This deck carries a field robot's electronics and the tier above, 8 kg in all, with jolts. From its centre, x left and y rearward: posts with M5 cores stand below at (±88, ±120) and above at (±100, ±190). The computer's M3 threads are at (±78, ±78). Boards on M3 standoffs, 51 x 61 apart, centre on (−152, −168), (−42, 192) and (36, 192); one of 51 x 101 on (−152, −3). Two units need M3 threads at (145, 30 ± 36) and (145, −90 ± 22). Corner blocks are screwed on at x = ±122 and ±177, y = ±230, a valve block by M4 at (−162, 296 ± 24). End walls, 204 wide and centred, stand against the deck's ends at y = ±240 and rise past it; behind the rear one an upright tank, 130 in diameter, stands at (−68, 358). Door hinges need upright faces at x = ±192, with M3 threads at y = ±68 and ±122, 6.5 mm below the deck. Cables rise near (−145, −95), (−145, 97), (−54, −154) and (22, 140). One a year.

The hinges need upright faces and the deck needs stiff long edges, so one fold on each side does both. I fold 3 mm sheet down to 22 mm overall height. 5052-H32 bends round a 3 mm inside radius without cracking, and 3 mm gives an M3 thread six turns.

A flat plate would need separate hinge rails. Laser cutting makes the outline and the openings in the flat top at once, and the threads are tapped in a jig. The eight hinge holes are drilled and tapped after folding: their edges lie only 2 mm from the bend, which would pull them oval.

- The deck is 384 wide and 480 long. A tongue at the rear right reaches 90 mm further and carries the valve block, outside the electronics.
- Four windows, from 36 x 36 to 95 x 24 mm and up to 66 x 70, let the cables through. Their corners have an 8 mm radius, so a rubber edging can follow them.
- Screws from below enter the computer, standoffs, upper posts and blocks through clear holes. Only the two small units and the hinges, which are screwed from their own side, use threads in the sheet.

The model, in build123d:

```python
"""Mid deck."""

from functools import cache
from build123d import *

CLEAR = {3: 3.4, 4: 4.5, 5: 5.5, 6: 6.6, 8: 9.0}
X, Y, Z = Vector(1, 0, 0), Vector(0, 1, 0), Vector(0, 0, 1)
SIDES = (-1, 1)
PLATE_T = 4
PROFILE = 20
POST_X, POST_Y, MID_Z = 88, 120, 305
SIDE_X = POST_X + PROFILE / 2
A_FRAME_X = SIDE_X + PLATE_T
SHEET_T, PANE_T, TIER_X, TIER_Y, SILL_Z = 3, 3, 192, 240, 286
RAIL_X = 100
UPPER_POST_Y = 190
BLOCK = 20
BLOCK_XS = (122, TIER_X - PANE_T - 12)
CABLE_WINDOWS = [((-178, -112), (-122, -68)), ((-178, -112), (62, 132)), ((-72, -36), (-172, -136)), ((-25, 70), (128, 152))]
WINDOW_CORNER = 8
HINGE_SCREW = (9.5, 27)
UPPER_HINGE_Y = 95
UPPER_HINGE_Z = 308
BOARD_EDGE = 4.5
MOTOR_BOARD, INTERFACE_BOARD = (60, 70), (60, 110)
MOTOR_BOARDS, INTERFACE_AT = {"front": (-152, -168), "rear": (-42, 192), "spray": (36, 192)}, (-152, -3)
COMPUTER_SCREW = 78
CONVERTER_AT, CONVERTER_SCREW, IMU_AT, IMU_SCREW = (145, 30), 36, (145, -90), 22
VALVES_AT = (-162, 296)
VALVES = (44, 68, 68)
VALVES_SCREW = 24


def frame(at, z_dir=Z, x_dir=None):
    """A place whose z axis points along z_dir."""
    z_dir = Vector(z_dir)
    return Plane(origin=Vector(at), x_dir=x_dir or (Y if abs(z_dir.X) > 0.5 else X), z_dir=z_dir).location


def boss(d, length, points=((0, 0, 0),), way=Z, mode=Mode.ADD):
    """A cylinder from each point along way."""
    with Locations(*[frame(p, way) for p in points]):
        Cylinder(d / 2, length, align=(Align.CENTER, Align.CENTER, Align.MIN), mode=mode)


def drilled(d, depth, points=((0, 0, 0),), way=Z):
    boss(d, depth, points, way, Mode.SUBTRACT)


def outline(points):
    """A face through (x, y) or (x, y, corner radius)."""
    corners = [p[:2] for p in points]
    if sum(a[0] * b[1] - b[0] * a[1] for a, b in zip(corners, corners[1:] + corners[:1])) < 0:
        corners.reverse()
    with BuildSketch() as sketch:
        Polygon(*corners, align=None)
        for x, y, radius in (p for p in points if len(p) == 3):
            fillet(sketch.vertices().sort_by_distance((x, y, 0))[0], radius)
    return sketch.sketch


def prism(points, start, end, along="z", mode=Mode.ADD):
    """An outline in (x, y), (y, z) or (x, z), extruded along the third axis."""
    plane, way = {"z": (Plane.XY.offset(start), Z), "x": (Plane.YZ.offset(start), X), "y": (Plane.XZ.offset(-start), Y)}[along]
    extrude(plane * outline(points), amount=end - start, dir=way, mode=mode)


def oblong(xs, ys, radius=0):
    return [(x, y, radius) if radius else (x, y) for x, y in ((xs[0], ys[0]), (xs[1], ys[0]), (xs[1], ys[1]), (xs[0], ys[1]))]


def corners_of(x, y, z=0):
    return [(i * x, j * y, z) for i in SIDES for j in SIDES]


def bent(path, t):
    """The section of a sheet whose outer face follows path, turning left at each corner round an inside radius of one thickness."""
    points = [Vector(*p) for p in path]
    normals = [Z.cross((b - a).normalized()) for a, b in zip(points, points[1:])]
    inside = [p + (a + b) * (t / (1 + a.dot(b))) for p, a, b in zip(points, normals[:1] + normals, normals + normals[-1:])]
    corner = lambda k, p, radius: (p.X, p.Y, radius) if 0 < k < len(points) - 1 else (p.X, p.Y)
    return [corner(k, p, 2 * t) for k, p in enumerate(points)] + [corner(k, p, t) for k, p in enumerate(inside)][::-1]


def board_holes(size, at=(0, 0)):
    """One in each corner, and two more half way along a long board."""
    x, y = size[0] / 2 - BOARD_EDGE, size[1] / 2 - BOARD_EDGE
    return [(at[0] + i * x, at[1] + j * y) for i in ((-1, 0, 1) if size[0] > 150 else SIDES) for j in SIDES]


def hinge_screws(spacing, z, leaf):
    """(y, z) of the screws in the upper (1) or lower (-1) leaves of a door's two hinges."""
    return [(i * spacing + j * HINGE_SCREW[1], z + leaf * HINGE_SCREW[0]) for i in SIDES for j in SIDES]


@cache
def make_mid_deck():
    drop = SILL_Z - MID_Z
    with BuildPart() as deck:
        prism(bent([(TIER_X, drop), (TIER_X, SHEET_T), (-TIER_X, SHEET_T), (-TIER_X, drop)], SHEET_T), -TIER_Y, TIER_Y, "y")
        x, y = VALVES_AT
        prism([(x - 22, TIER_Y), (-A_FRAME_X - 3, TIER_Y), (x + 22, y + VALVES[1] / 2, 4), (x - 22, y + VALVES[1] / 2, 4)], 0, SHEET_T)
        for xs, ys in CABLE_WINDOWS:
            prism(oblong(xs, ys, WINDOW_CORNER), 0, SHEET_T, mode=Mode.SUBTRACT)
        drilled(CLEAR[5], SHEET_T, corners_of(POST_X, POST_Y) + corners_of(RAIL_X, UPPER_POST_Y))
        drilled(CLEAR[4], SHEET_T, [(x, y + s * VALVES_SCREW) for s in SIDES])
        boards = [p for at in MOTOR_BOARDS.values() for p in board_holes(MOTOR_BOARD, at)] + board_holes(INTERFACE_BOARD, INTERFACE_AT)
        drilled(CLEAR[3], SHEET_T, boards + corners_of(COMPUTER_SCREW, COMPUTER_SCREW) + [p for x in BLOCK_XS for p in corners_of(x, TIER_Y - BLOCK / 2)])
        drilled(3, SHEET_T, [(x, y + s * pitch) for (x, y), pitch in ((CONVERTER_AT, CONVERTER_SCREW), (IMU_AT, IMU_SCREW)) for s in SIDES])
        for s in SIDES:
            drilled(3, SHEET_T, [(s * TIER_X, y, z - MID_Z) for y, z in hinge_screws(UPPER_HINGE_Y, UPPER_HINGE_Z, -1)], X * -s)
    return deck.part


result = make_mid_deck()
```
